- End fitting for the tail of a gym machine's cable, which rises to it from below.
- Cable: 4 mm steel rope, bared of its coat at the end; breaks at 11.1 kN, works at 350 N. The fitting is put on at the bench and proof-loaded.
- Held by two lugs, 7.94 mm thick and 63.5 mm apart, with 10.3 mm holes. Datum: the lower lug's underside.
- An M10 nut, 8.4 mm high, sits on the upper lug, and a thin one beneath it.
- The nuts must be able to draw the fitting up by 20 mm, with its shank still in the lower lug.
- A pulley beside the cable reaches up to 50 mm below the datum at the carriage's lowest position.
- Sweat and damp cleaning.
- 800 a year.

The rope is held by swaging, which needs a ductile metal and would crack a plated coat. Stainless 304 suits both points and needs no finish.

The lower end is a barrel, 7.5 mm thick and 34 mm long, with a 4.2 mm hole 33 mm deep. A coned mouth opens to 5 mm and leads the rope in. At the rope's breaking load the barrel's 30 mm², as turned, would see about 366 MPa; in use it sees 12.

Above it is a 10 mm shank for the M10 thread, 104.8 mm long. It starts 15 mm below the lower lug, so after 20 mm of take-up it still stands 3 mm in that lug. At the top it passes the upper nut by 2 mm. As turned, barrel and shank together reach 49 mm below the datum, just above the pulley's top. Swaging lengthens the barrel by some millimetres, but the pulley's rim curves away from it there. The stud is turned and tumbled.

The part in CadQuery (millimetres):

```python
"""Cable stud. Swaged on the cable's tail. Two nuts clamp it to the upper lug, and the lower lug steadies it. z = 0 is the shank's lower end, 15 mm below the lower lug's underside."""

import cadquery as cq

THICK = 7.94
M10 = 10
NUT_H = 8.4
LUG_GAP = 63.5
LUG_SPAN = LUG_GAP + 2 * THICK
STUD_BELOW = 15
STUD_L = STUD_BELOW + LUG_SPAN + NUT_H + 2
SWAGE_D, SWAGE_L, ROPE_HOLE, ROPE_MOUTH = 7.5, 34, 4.2, 5  # barrel for 4 mm rope, as it is before swaging

swage = cq.Workplane("XY").circle(SWAGE_D / 2).extrude(-SWAGE_L)
stud = cq.Workplane("XY").circle(M10 / 2).extrude(STUD_L)

result = (
    stud.union(swage)
    .faces("<Z or >Z")
    .edges()
    .chamfer(0.8)
    .faces("<Z")
    .workplane(origin=(0, 0, -SWAGE_L))
    .cskHole(ROPE_HOLE, ROPE_MOUTH, 60, depth=SWAGE_L - 1)
)
```
